At the back of a servo motor, a wiring chamber must be closed against dust and splashing water and opened again for service. Its mouth is a 117.4 mm circle crossed by two arms of 130.6 by 46 mm, centred on the shaft's axis, with a 3.07 mm ledge round it that lies 5.35 mm below the motor's rear face. At that face the recess is 3.3 mm larger all round than the chamber's mouth, and widens to 6.3 mm radius round four M4 threads; its walls lean in by 2.5 degrees toward the ledge. Seen from behind, the first thread is 33 mm to the right of the axis and 60.5 mm above it, and the others follow at quarter turns. The cover must not stand out of the rear face, has to press a 2 mm sponge seal on the ledge to 1.35 mm, and must stay clear of leads that come within 11 mm of the rear face; 3,000 are needed a year.

The outline has arms and ears, and pockets and stops come free in a die casting, so the lid is cast in A380. Only the screw holes are drilled and countersunk.

It is 4 mm thick and lies flush. Four pockets 1.5 mm deep thin it to 2.5 mm and leave a cross of ribs at full thickness. At the screws, four round stops 9 mm across stand 1.35 mm down onto the ledge. The screws therefore clamp metal on metal, and the seal's squeeze does not depend on how hard they are tightened.

The outline is 0.6 mm inside the recess's mouth. Since the recess narrows, 0.42 mm is left at the lid's inner face for two cast outlines and their paint. The edge has 2 degrees of draft, and 9 mm countersinks take the M4 heads.

The model, in CadQuery:

```python
"""Lid, with z = 0 on its inner face, 4 mm below the motor's rear face; z points out to the rear and y up."""

import math
import cadquery as cq

WIDTH = 142
CLEAR = {3: 3.4, 4: 4.5, 6: 6.6}
CORE_DRAFT = 1.25
CHAMBER_D = 117.4
CHAMBER_ARM_W = 46
CHAMBER_W = 130.6
REAR_RIB = 3.5
LID_T, LID_POCKET, LID_PLAY, LEDGE, LID_EAR_R, LID_SCREW, COUNTERSINK = 4, 1.5, 0.6, 3.3, 6.3, (33, 60.5), 9
LID_STOP = 1.35
LID_STOP_D = 9


def polar(radius, angle):
    return radius * math.cos(math.radians(angle)), radius * math.sin(math.radians(angle))


def turned(point, angle):
    c, s = polar(1, angle)
    return point[0] * c - point[1] * s, point[0] * s + point[1] * c


def pinwheel(point):
    return [turned(point, 90 * k) for k in range(4)]


def rounded(width, height, radius):
    return cq.Sketch().rect(width, height).vertices().fillet(radius).reset()


def lid_outline(grow):
    """The feedback chamber's mouth, grown and with ears."""
    arm = rounded(CHAMBER_W + 2 * grow, CHAMBER_ARM_W + 2 * grow, 3 + grow)
    ear_r = LID_EAR_R + grow - LEDGE
    return (
        cq.Sketch()
        .circle(CHAMBER_D / 2 + grow)
        .face(arm)
        .face(arm, angle=90)
        .push(pinwheel((LID_SCREW[0] - ear_r, LID_SCREW[1] - ear_r)))
        .face(rounded(4 * ear_r, 4 * ear_r, ear_r))
        .reset()
        .clean()
    )


lid = cq.Workplane("XY").placeSketch(lid_outline(LEDGE - LID_PLAY)).extrude(LID_T, taper=2)

# four fields between a cross of ribs
pockets = (
    cq.Sketch()
    .circle(CHAMBER_D / 2 - 3)
    .rect(WIDTH, REAR_RIB, mode="s")
    .rect(REAR_RIB, WIDTH, mode="s")
    .vertices()
    .fillet(3)
    .reset()
)
lid = lid.cut(cq.Workplane("XY").placeSketch(pockets).extrude(LID_POCKET, taper=10))

# the screws clamp through these stops, which set the gasket's squeeze
foot = LID_STOP_D / 2 + LID_STOP * math.tan(math.radians(CORE_DRAFT))
stop = (
    cq.Workplane("XZ")
    .polyline([(0, 0), (foot, 0), (LID_STOP_D / 2, -LID_STOP), (0, -LID_STOP)])
    .close()
    .revolve(360, (0, 0), (0, 1))
)
for x, y in pinwheel(LID_SCREW):
    lid = lid.union(stop.translate((x, y, 0)))
lid = (
    lid.edges("%CIRCLE")
    .filter(lambda e: abs(e.Center().z) < 1e-3 and abs(e.radius() - foot) < 1e-3)
    .fillet(0.5)
)

result = (
    lid.copyWorkplane(cq.Workplane("XY", origin=(0, 0, LID_T)))
    .pushPoints(pinwheel(LID_SCREW))
    .cskHole(CLEAR[4], COUNTERSINK, 90)
)
```
